On the back of the plastic hood over the robot's tool shaft is a window, 20 mm wide and 36 mm high. It wants a removable cover that also lets the tool's own lines in: up to three air hoses or cables of 4 mm each.

All sizes are from the window's centre. The window lies in a raised flat pad, 34 × 64 mm with 4 mm corners, with a rubber gasket on it. Pilot holes for 2.2 mm tapping screws are at (±11, ±25). The lines pass through a bought rubber grommet, made for a 14 mm round hole, with an 18 mm head outside and a stem that reaches 6 mm in.

Oil mist and dust must stay out, and the moving lines tug gently at the grommet. 800 pieces yearly.

This is a small flat plate, cut by laser from 3 mm 5052 aluminium and powder coated. Should the lines rub the coat away, the metal under it does not rust.

The plate takes the pad's full outline, 34 × 64 mm with 4 mm corners, so the gasket is covered to its edge. The sheet is stiff enough to press the gasket with only four screws, and it stays flat when the lines tug.

The grommet's 14 mm hole sits in the centre. That leaves 3 mm to each side of the 20 mm window, so the stem passes inside without touching the hood.

Screw holes are 2.5 mm for the 2.2 mm screws. They lie 6 mm from the long edges and 7 mm from the short ones, outside the window's ends.

The model, in CadQuery:

```python
"""Grease hatch. Its grommet takes the tool's lines into the hood, where they loop over into the hollow tool shaft."""

import cadquery as cq

SHAFT_BORE = 14
HATCH_SIZE = (34, 64)
HATCH_PLACES, HATCH_SHEET = [(11, 25), (-11, 25), (-11, -25), (11, -25)], 3

result = (
    cq.Workplane("XY")
    .box(*HATCH_SIZE, HATCH_SHEET, centered=(True, True, False))
    .edges("|Z")
    .fillet(4)
    .faces(">Z")
    .workplane()
    .hole(SHAFT_BORE)
    .pushPoints(HATCH_PLACES)
    .hole(2.5)
)
```
